An arm links a quadcopter's centre to one motor. Distances are along the arm from the aircraft's centre.

- Inner end: stands against a stop face at 67.4 mm and is held by two clamps, centred at 72 and 81 mm, each 5.8 mm wide with a 16 mm round seat.
- Outer end: two more such clamps at 233.5 and 266.5 mm carry the motor. The arm must end flush with the last one's outer face, at 269.4 mm, because that sets the motor's position.
- Each clamp squeezes with about 1,200 N.
- The motor lifts with 12 N at 250 mm.
- Three motor leads, a bundle of up to 12 mm, must be protected along the whole arm.
- 12,000 a year, replaceable in the field.

The clamps fix the outside at 16 mm, and the stop and the flush end fix the length at 269.4 - 67.4 = 202 mm. What remains is the material and the wall.

I saw it from carbon-fibre laminate tube with a 14 mm bore. The leads then run inside with 2 mm to spare. A 2 mm wall would leave a 12 mm bore and no room to thread the bundle. With the 1 mm wall the section modulus is 166 mm³. At the clamp at 81 mm the moment is 12 x 169 = 2,030 N mm, so the stress is 12 MPa.

The clamps load the wall harder than the thrust does: 1,200 N over a seat about 16 x 5 mm is a pressure of 15 MPa, which the 1 mm wall carries as a hoop stress of 1,200 / (2 x 1 x 5) = 120 MPa. The laminate therefore needs layers with fibres round the tube, not only along it. The clamps wrap most of the tube, but crushing should be tested. There are no holes. Both outer edges have a 0.4 mm chamfer, so the tube enters slack clamps without catching. Both of the bore's edges are rounded by 0.2 mm, with abrasive paper after sawing, because the leads pass over them. Left sharp, they would miss the need to protect the leads: sawn carbon fibre can cut their insulation, and it conducts, so it can short them. Between chamfer and rounding, 1 - 0.4 - 0.2 = 0.4 mm of the wall stays flat to stand against the stop face.

CAD program (CadQuery, mm):

```python
"""Arm tube, along z. Its inner end, at z = 0, stands 67.4 mm from the aircraft's centre."""

import cadquery as cq

TUBE_D, TUBE_BORE = 16, 14  # the motor's leads run in the bore
LEAD_IN = 0.4
BORE_EDGE_R = 0.2  # sharp carbon edges would cut the leads' insulation
ARM_L = 202  # from the stop face to the last clamp's outer face
diameter = TUBE_D
bore = TUBE_BORE
length = ARM_L

result = (
    cq.Workplane("XY")
    .circle(diameter / 2)
    .extrude(length)
    .edges("%CIRCLE")
    .chamfer(LEAD_IN)
    .faces(">Z")
    .workplane()
    .hole(bore)
    .edges("%CIRCLE")
    .edges(cq.selectors.RadiusNthSelector(0))
    .fillet(BORE_EDGE_R)
)
```
